- Seals the flat joints between the stacked pieces of a small servo's case against spray and mud.
- The case's outline is 40.5 x 20.5 mm with 0.9 mm corners; take all insets from it.
- Groove: from 0.4 to 1.35 mm inside the outline, and 0.62 mm high when the joint is closed. In two joints its inner wall is missing for 5 mm on each long side, beside the motor; in the third it is missing for 3.8 mm on each long side, where a screw passes just inside the ring. Its outer corner radius is 1.1 mm, its inner one 0.5 mm.
- Groove walls are aluminium or glass-filled nylon. In one joint a short stretch is rubber.
- Four corner screws close the joint, so a soft ring is better than a stiff one.
- It must lie in place by its own weight during assembly. For two of the joints the servo is stood on its head, so the ring is always laid in from above.
- Grease inside, up to about 70 °C.
- Three in each servo: 150,000 a year.

A round cord suits a groove this small, because it needs little force to close. At 0.8 mm it is squeezed by 0.18 mm, or 22%. If moulding scatter changes the groove's height by 0.05 mm, the squeeze still stays between 16 and 29%. The cord fills 0.50 of the groove's 0.59 mm², so the rubber has somewhere to go.

A cut and glued cord, or a stretched standard O-ring, would pull across the corners and climb out while the case is being stacked. The ring is therefore moulded in nitrile to the groove's own outline: its centre line runs 0.875 mm inside the case, midway between the walls, with 0.8 mm corners. It lies in place unstretched.

The mould parts at the cord's middle. That puts the flash at the sides, away from the two faces that seal.

CAD program (build123d, mm):

```python
"""Joint ring."""

import functools
from build123d import *

LENGTH = 40.5
WIDTH = 20.5
CORNER_R = 0.9
WALL = 1.3
PLAY = 0.05
RIM = 0.4
CORD = 0.8
LIP_INSET = WALL + PLAY


def plan(z, inset=0, radius=CORNER_R):
    """The case's outline at height z, drawn in by inset."""
    with BuildSketch(Plane.XY.offset(z)) as outline:
        RectangleRounded(LENGTH - 2 * inset, WIDTH - 2 * inset, radius)
    return outline.sketch


@functools.cache
def make_joint_ring():
    """A round cord, moulded to the case's outline so that it lies in its gland unstretched"""
    with BuildPart() as ring:
        path = plan(0, (RIM + LIP_INSET) / 2, CORD).wire()
        with BuildSketch(Plane(path @ 0, z_dir=path % 0)):
            Circle(CORD / 2)
        sweep(path=path)
    return ring.part


result = make_joint_ring()
```
